A pallet truck's load roller turns on this fixed axle, low over the floor where grit and knocks are daily.
- The roller is 70 mm wide and holds two 6204 bearings (20 mm bore, 14 mm wide), flush with its ends
- Two link plates, 8 mm thick with 20 mm bores, carry the axle. Their inner faces lie 36.2 mm to each side of the roller's middle
- A 4 mm roll pin passes down through each link, in the middle of its thickness
- The legs' walls stand 45.5 mm from the middle on each side. The links hang between them on a pivot pin, which a 5 mm roll pin holds in the leg
- Load: 4.1 kN on the roller
- The roller must be exchangeable on site with a hammer and a punch
- 600 a year

To come out with a punch, the axle has to slip through both the links and the bearings. It is ground to 19.96 mm over its whole length, 0.04 under the bores, with no shoulder, so it goes in from either end. Between the legs' walls it has no way out: the pivot pin's roll pin and the pivot pin are punched out first, and links and rollers leave the leg as one. Chamfers of 0.5 mm lead it in.

Two 4 mm cross holes, 40.2 mm from the middle, take the pins. They stop the axle from turning and from wandering. At 88.4 mm it ends flush with the links and stays 1.3 mm clear of each wall.

Each bearing pushes 2.05 kN, 12.2 mm inside its link's middle: 25 N m, or 32 MPa in the full section. The holes lie within the links, where bending has died away. Strength doesn't call for 42CrMo4; I choose it because a slip fit frets, and a harder steel wears less. The axle is turned from bright bar, drilled, ground and blackened, which adds almost no thickness to the fit.

The part in OpenSCAD (millimetres):

```openscad
// Roller axle, drawn upright: z runs along it from the roller's middle, and the pins, upright in the truck, lie along y.

$fn = 96;
eps = 1;

SIDES = [-1, 1];  // the axle's two ends
ROLLER_W = 70;
AXLE_D = 20;
AXLE_PIN_D = 4;
LINK_T = 8;
SHIM_T = 1;
ROLLER_FLOAT = 0.2;

LINK_Y = ROLLER_W / 2 + SHIM_T + ROLLER_FLOAT;
JOURNAL = AXLE_D - 0.04;
AXLE_HALF = LINK_Y + LINK_T;
AXLE_PIN_Y = LINK_Y + LINK_T / 2;
EDGE = 0.5;

// A round bar about z, chamfered at both ends.
module shaft(d, half, edge) {
    rotate_extrude()
        polygon([
            [0, -half],
            [d / 2 - edge, -half],
            [d / 2, -half + edge],
            [d / 2, half - edge],
            [d / 2 - edge, half],
            [0, half]
        ]);
}

module roller_axle() {
    difference() {
        shaft(JOURNAL, AXLE_HALF, EDGE);
        for (s = SIDES)
            translate([0, 0, s * AXLE_PIN_Y])
                rotate([90, 0, 0])
                    cylinder(d = AXLE_PIN_D, h = AXLE_D + 2 * eps, center = true);
    }
}

roller_axle();
```
